Three of these go into each wiper motor, 600,000 a year. Each is a terminal and a sliding contact in one, and tells the motor when its arm is parked.

Datum: the terminal's root, y outwards, z up. Outside, it is a 2.8 x 0.8 mm tab for the loom plug, tip at y = 11. Plastic is moulded round it from y = 0 to 2.5 and must hold it against the plug's pull; inside, a plastic rib backs it at y = -2.2 up to z = 14.5.

At y = -35.5 a silver rivet with a 1.8 mm shank and a 0.9 mm domed head must rest on a turning brass ring, whose face is at z = 20, with about 2 N. On the way the strip crosses the wheel's edge, which reaches y = -4.7, and a lip up to z = 20.7 that may come as near as y = -30. It carries about 4 A, in grease.

One strip of phosphor bronze does both jobs: it conducts, and it stays springy where brass would relax. At 0.8 mm it is already the tab's thickness, so nothing is joined. It is blanked, bent on a multi-slide and tinned.

From the tab the strip turns up at y = -2.2, clear of the wheel's edge, then runs 33 mm inwards and slopes down 5 degrees to the rivet. The slope carries it over the lip with about 0.7 mm to spare at the nearest point. Bends have a 1.6 mm inner radius, two thicknesses.

This is the fitted shape. The strip is formed about 6 degrees further down, and the deflection gives the 2 N. The bending stress is then 2 x 33 / 0.3 = 220 MPa, modest for spring bronze.

The end widens to 3.8 mm, leaving 0.95 mm beside the 1.9 mm rivet hole. Two 0.5 mm wings lock the tab in the plastic.

The part in CadQuery (millimetres):

```python
"""Slider."""

import math
import cadquery as cq

WHEEL_Z = (-7, 3.5)
PLUG_Y = 45.5
PLUG_Z = -16.5
BLADE_W = 2.8
BLADE_T = 0.8
BLADE_Y = (-2.3, 11)
SLIDER_BEND_R, RISER_Y, SLIDER_SLOPE, SLIDER_TIP_W, CONTACT_Y = 1.6, -2.2, 5, 3.8, 10
RIVET_H = 0.9
RIVET_DOME = 7
RIVET_HOLE = 1.9


def flat(side):
    """A strip's thickness of the outline whose right side is given, symmetric about y."""
    points = side + [(-x, y) for x, y in side[::-1]]
    return cq.Workplane("XY", origin=(0, 0, -BLADE_T / 2)).polyline(points).close().extrude(BLADE_T)


def make_blade(tail=BLADE_Y[0]):
    """A blade from its tail to its tip along y, with two wings that anchor it in the plastic."""
    w, y = BLADE_W / 2, 0.6
    return flat([
        (w, tail), (w, y), (w + 0.5, y), (w + 0.5, y + 1.3), (w, y + 1.3),
        (w, BLADE_Y[1] - 1), (w - 0.6, BLADE_Y[1]),
    ])


def make_tip():
    """The slider's wider end around its rivet, with rounded corners."""
    w, wide = BLADE_W / 2, SLIDER_TIP_W / 2
    return flat([(wide, -wide), (wide, wide), (w, wide + 1)]).edges("|Z and <Y").fillet(0.8)


def contact_point():
    """The middle of the slider's strip at its rivet, whose dome rests on the ring, as (y, z)."""
    z = WHEEL_Z[1] - PLUG_Z + RIVET_DOME - (RIVET_DOME - RIVET_H - BLADE_T / 2) * math.cos(math.radians(SLIDER_SLOPE))
    return CONTACT_Y - PLUG_Y, z


def slider_path():
    """The middle of the slider's strip as (y, z), from the blade over the wheel's rim to its rivet."""
    y, z = contact_point()
    return [(0, 0), (RISER_Y, 0), (RISER_Y, z + (RISER_Y - y) * math.tan(math.radians(SLIDER_SLOPE))), (y, z)]


path = cq.Wire.makePolygon([cq.Vector(0, y, z) for y, z in slider_path()]).fillet(SLIDER_BEND_R + BLADE_T / 2)
contact_place = cq.Location((0, *contact_point()), (SLIDER_SLOPE, 0, 0))
rivet_hole = cq.Workplane("XY", origin=(0, 0, -1)).circle(RIVET_HOLE / 2).extrude(2)

slider = (
    cq.Workplane("XZ")
    .rect(BLADE_W, BLADE_T)
    .sweep(path)
    .union(make_blade(0))
    .union(cq.Workplane(obj=make_tip().val().moved(contact_place)))
    .cut(cq.Workplane(obj=rivet_hole.val().moved(contact_place)))
)

result = slider
```
